Two upright cooling-water pipes of 9.525 mm run nearly a metre along the back wall of a gas cabinet and need holding near their lower ends, so that they are neither knocked sideways nor pulled forward. Their axes are 27 mm apart and 14.4 mm off the wall. Measured from the left pipe's axis, the wall has M3 threads 20 mm to the left and 50 mm to the right, at one height. The pipes are already joined at both ends when this holder goes on, and only the front is within reach. Water at 20 to 35 °C may leave some condensation. The yearly need is 150.

Since the pipes are fixed at both ends, nothing can be threaded over them. The holder is therefore a comb: a block 90 x 23.4 x 12.7 mm with two round-ended slots open toward the wall, pushed on from the front.

Each slot is 9.7 mm wide, 0.2 mm over the pipe, so the pipe is guided sideways and cannot come forward. It is not squeezed and can still grow lengthwise. About 4 mm of metal lies in front of each pipe and 17 mm between the slots.

The block is as deep as the space from its front face to the wall, so it seats firmly when two M3 screws pull it back through 3.4 mm holes. It is milled from 12.7 mm 6061 plate, with slots and outline cut from one side and the holes drilled from the front. Anodising stands up to the condensation.

CAD program (OpenSCAD, mm):

```openscad
// Water clamp.

$fn = 96;

eps = 0.01;

M3_CLEAR = 3.4;  // clearance drill

SKIN = 1.52;
DEPTH = 600;  // of the gas cabinet
RAIL = 38.1;
REAR_Y = DEPTH - RAIL;
WALL_Y = REAR_Y - SKIN;  // inner face of the back skins
WATER_D = 9.525;
WATER_Y = 546;
WATER_X = [140, 167];
WATER_CLAMP = [110, WATER_Y - 9, 1540];  // low corner
WATER_CLAMP_SIZE = [90, WALL_Y - WATER_CLAMP.y, 12.7];
WATER_CLAMP_SCREWS = [120, 190];

// A slot for a pipe along z, open to the back.
module pipe_slot(d) {
    translate([0, 0, -eps])
        linear_extrude(WATER_CLAMP_SIZE.z + 2 * eps)
            hull() {
                circle(d = d);
                translate([-d / 2, 0])
                    square([d, WALL_Y - WATER_Y + eps]);
            }
}

// A clearance hole from front to back.
module clearance(d) {
    translate([0, -eps, 0])
        rotate([-90, 0, 0])
            cylinder(d = d, h = WATER_CLAMP_SIZE.y + 2 * eps);
}

// Features are placed by the layout's sizes, while the piece keeps its origin at its own corner.
difference() {
    cube(WATER_CLAMP_SIZE);

    for (x = WATER_X)
        translate([x - WATER_CLAMP.x, WATER_Y - WATER_CLAMP.y, 0])
            pipe_slot(WATER_D + 0.2);

    for (x = WATER_CLAMP_SCREWS)
        translate([x - WATER_CLAMP.x, 0, WATER_CLAMP_SIZE.z / 2])
            clearance(M3_CLEAR);
}
```
